Between a fixed base and a rangefinder head, this piece turns 180° each way on a drone's back. Datum: pan axis; −y is forward; z above ground; mm.
- Base: a plain bush of ABS, greased, bore 6.2 with its mouth bevelled to 6.7, z 68.1 to 71.55, whose top carries the turning weight. All of the base and body lies below that.
- Gear wheel, glued on at z 65.4 to 67.9: bore 5.96 with a flat 2.53 from the axis. It drives with up to 14 mN m.
- Head: a box 22.3 wide and 17.6 high with 3.4 corners, y −11 to 11, underside z 82. Two 1.4 mm screws enter it from below at (±5.6, 6.6). The head gets knocked from the side.
- A 0.8 mm cable runs from the head down through the pivot and twists with every swing. 60,000 a year.

The cable has to twist on the axis, so the pivot is a hollow spindle in one piece with the neck, with a bore of about 3 mm. ABS will do for a slow, lightly loaded pivot, and moulding it whole saves a pressed shaft.

The spindle is 6.04 mm across at its root and runs in the bush with about 0.1 mm a side. Below z 67.9 it steps down to 5.9 mm and has a flat, so the flat carries the torque and the wheel's glue only keeps it on. The spindle meets the neck's underside just where a knock on the head bends it most, and a sharp corner there would start a crack. So that corner has a 0.3 mm radius; the bush's bevelled mouth leaves room for it.

The body is a box of 18 x 20 mm, open toward the head so that the cable has room. Its side and rear walls are 1.2 to 1.4 mm. The front wall is 3 mm up to z 78, since it slopes back above that and must keep 1.2 mm at the top; it may show a sink mark. Wells from below lead the screws to 1.2 mm of plastic under the head.

Two screws alone would take every side knock. So a tab rises beside each flank of the head to z 94.9, on posts that grow out of the neck. On a slim post the tabs would be too weak for this: a foothold of 1.2 x 3.6 mm at 40 MPa bears 3.6 x 1.2² / 6 x 40 = 35 N mm, or about 3 N at the tab's top. If that post tapered by 7°, it would also stand off the neck's wall below z 78.4, by up to 0.5 mm. So each post fills the tab's whole foot, 9.6 x 2.5 mm, which bears ten times as much, and its sides join the wall without a gap from z 74.6 up. A 0.8 mm bevel fills the corner at the tab's foot on the head's side, where a knock pulls hardest; the head's rounded corner leaves room for it. Left solid, post and wall would make a lump nearly 6 mm thick, which sinks and holds voids. So the post is cored from below up to z 80.5, with walls of 1.2 to 2 mm; the 2.5 mm left under the tab is as thick as the tab itself and bears as much. The post's rear side lies in the plane where the halves of the mould shut on each other, since a thin blade of steel would otherwise have to stand behind it. The inner corners of the box have 0.6 mm radii.

The model, in CadQuery:

```python
"""Turret neck."""

from math import radians, tan
import cadquery as cq

WALL = 1.2
FINE_DRAFT = 0.6
SHUT_OFF = 3  # lean of the edges along which the halves of a mould shut on each other
ROOT_R, SEAT_R = WALL / 2, WALL / 4  # in the inside corners of mouldings, and where another piece seats close by
FAR = 120  # reach of cuts that run right through
SCREW_CLEAR, SCREW_WELL = 1.6, 3.1
PLINTH_HALF = 12.4
PLINTH_REAR = 14
NECK_HALF, NECK_L, NECK_Z, NECK_KNEE, NECK_TOP, HEEL_Y, HEEL_H = 9, 20, 71.6, 78, 82, 6.5, 2.2
TAB_X, TAB_Y, TAB_Z = 13.8, (-3.8, 5.8), (83, 94.3)
HEAD_W = 22.3
HEAD_H = 17.6
HEAD_R = 3.4
HEAD_SCREW = (5.6, 6.6)
SPINDLE_D, SPINDLE_BORE, SPINDLE_FLAT, BUSH_Z = 6, 3, 2.5, 68
GEAR_Z = 65.4


def prism(points, start, end, draft=FINE_DRAFT):
    """The outline drawn out from start to end. It narrows by the draft on its way."""
    return cq.Workplane("XY", origin=(0, 0, start)).polyline(points).close().extrude(end - start, taper=draft)


def block(x0, x1, y0, y1, start, end, draft=FINE_DRAFT, radius=0):
    sketch = cq.Sketch().rect(x1 - x0, y1 - y0)
    if radius:
        sketch = sketch.vertices().fillet(radius)
    base = cq.Workplane("XY", origin=((x0 + x1) / 2, (y0 + y1) / 2, start))
    return base.placeSketch(sketch).extrude(end - start, taper=draft)


def centred(w, h, start, end, radius):
    return block(-w / 2, w / 2, -h / 2, h / 2, start, end, radius=radius)


def along_x(points, half=FAR):
    return cq.Workplane("YZ").polyline(points).close().extrude(half, both=True)


def along_y(points, start, end):
    return cq.Workplane("XZ", origin=(0, end, 0)).polyline(points).close().extrude(end - start)


def peg(d, start, end, at=(0, 0)):
    """A round boss or hole, d across at start."""
    length = abs(end - start)
    return cq.Workplane(obj=cq.Solid.makeCone(
        d / 2, d / 2 - length * tan(radians(FINE_DRAFT)), length,
        cq.Vector(at[0], at[1], start), cq.Vector(0, 0, 1 if end > start else -1),
    ))


def shut(height):
    """How far an edge on which the mould shuts leans over that height."""
    return height * tan(radians(SHUT_OFF))


# All that lies behind the heel's plane, whose top leans by the shut-off to the front
behind_heel = along_x([
    (HEEL_Y + shut(10), NECK_Z - 10),
    (FAR, NECK_Z - 10),
    (FAR, NECK_Z + 20),
    (HEEL_Y - shut(20), NECK_Z + 20),
])

# Turns with the head, which it holds between its two tabs.
floor, front = NECK_Z + WALL, -NECK_L / 2

well_x, well_y = (c - SCREW_WELL / 2 - 1.15 for c in HEAD_SCREW)
wells = block(well_x, FAR, well_y, FAR, NECK_Z, NECK_TOP + 1, radius=SCREW_WELL / 2 + 1.1)
room = (
    centred(2 * NECK_HALF - 2.2, NECK_L - 2.2, NECK_TOP, floor, 0.6)
    .cut(block(-FAR, FAR, -FAR, front + 3, NECK_Z, NECK_TOP + 1))
    .cut(wells)
    .cut(wells.mirror("YZ"))
    .edges("not >Z")
    .fillet(ROOT_R)
)

neck = (
    centred(2 * NECK_HALF + 0.2, NECK_L + 0.2, NECK_TOP, NECK_Z, 1)
    .cut(behind_heel)
    .union(centred(2 * NECK_HALF + 0.5, NECK_L + 0.5, NECK_Z, NECK_TOP, 1).intersect(behind_heel))
    .cut(along_x([(front - 0.2, NECK_KNEE), (front + 1.7, NECK_TOP + 0.1), (front - 2, NECK_TOP + 0.1)]))
    .union(along_x([
        (HEEL_Y, NECK_Z),
        (HEEL_Y - shut(0.9), NECK_Z + 0.9),
        (HEEL_Y + 2, NECK_Z + HEEL_H),
        (PLINTH_REAR - 0.9, NECK_Z + HEEL_H),
        (PLINTH_REAR - 0.7, NECK_Z),
    ], PLINTH_HALF - 0.7))
)
# The inside corner where the neck stands on the heel
neck = neck.edges(cq.selectors.BoxSelector(
    (-NECK_HALF - 0.5, HEEL_Y + 0.5, NECK_Z + 1),
    (NECK_HALF + 0.5, NECK_L / 2 + 0.5, NECK_Z + HEEL_H + 0.2),
)).fillet(ROOT_R)

# Posts and tabs. Each post fills its tab's whole foot, ends at the heel's plane, where the mould shuts, and is cored from below. A bevel fills the corner at the tab's foot
y0, y1 = TAB_Y
inner, root, foot = HEAD_W / 2 + 0.1, NECK_HALF - 0.5, TAB_Z[0]
core = (
    block(NECK_HALF + 0.2, TAB_X - 1.3, y0 + 1.3, y1 - 1.3, NECK_Z + 2, foot - 2.5, radius=1)
    .faces(">Z").edges().fillet(ROOT_R)
)
post = (
    prism([
        (root, y0), (TAB_X - 1, y0), (TAB_X, y0 + 1.6),
        (TAB_X, y1 - 1.6), (TAB_X - 2, y1 + 1.6), (root, y1 + 1.6),
    ], foot, NECK_Z + 3)
    .cut(behind_heel)
    .cut(core)
)
bevel = along_y([(inner - 1, foot - 0.2), (inner + 0.2, foot - 0.2), (inner + 0.2, foot + 1)], y0 + 0.3, y1 - 0.3)
tab = prism([
    (inner, y0), (TAB_X - 1, y0), (TAB_X, y0 + 1.6),
    (TAB_X, y1 - 1.6), (TAB_X - 1, y1), (inner, y1),
], TAB_Z[0], TAB_Z[1] - 0.8)
tip = block(inner + 0.15, TAB_X - 0.7, y0 + 1.8, y1 - 0.8, TAB_Z[1] - 0.8, TAB_Z[1] + 0.6, 10)
side = post.union(tab).union(bevel).union(tip)
neck = neck.union(side).union(side.mirror("YZ"))

head = (
    cq.Workplane("XY")
    .box(HEAD_W + 0.1, 2 * FAR, HEAD_H + 0.1)
    .edges("|Y").fillet(HEAD_R + 0.05)
    .translate((0, 0, NECK_TOP + HEAD_H / 2 + 0.05))
)
neck = neck.cut(head)

flat_end = SPINDLE_FLAT - (BUSH_Z - 0.1 - GEAR_Z) * tan(radians(FINE_DRAFT))
spindle_tip = peg(SPINDLE_D - 0.1, BUSH_Z - 0.1, GEAR_Z).cut(along_y([
    (SPINDLE_FLAT, BUSH_Z - 0.1),
    (flat_end, GEAR_Z),
    (SPINDLE_D, GEAR_Z),
    (SPINDLE_D, BUSH_Z - 0.1),
], -SPINDLE_D, SPINDLE_D))
neck = (
    neck.union(peg(SPINDLE_D + 0.04, NECK_Z, BUSH_Z - 0.1))
    .union(spindle_tip)
    .edges("%CIRCLE")
    .filter(lambda e: abs(e.Center().z - NECK_Z) < 0.01 and e.radius() > SPINDLE_D / 2)
    .fillet(SEAT_R)  # the spindle's root, which a knock on the head bends most
)

neck = (
    neck.cut(room)
    .cut(peg(SPINDLE_BORE, floor + 1, GEAR_Z))
    .cut(along_y([
        (-2.7, NECK_TOP + 0.1),
        (-0.5, NECK_KNEE + 0.2),
        (0.5, NECK_KNEE + 0.2),
        (2.7, NECK_TOP + 0.1),
    ], front - 1, front + 3.5))
)
for at in (HEAD_SCREW, (-HEAD_SCREW[0], HEAD_SCREW[1])):
    clear = cq.Workplane("XY", origin=(*at, NECK_Z)).circle(SCREW_CLEAR / 2).extrude(NECK_TOP - NECK_Z)
    neck = neck.cut(peg(SCREW_WELL + 0.1, NECK_Z, NECK_TOP - WALL, at)).cut(clear)

result = neck
```
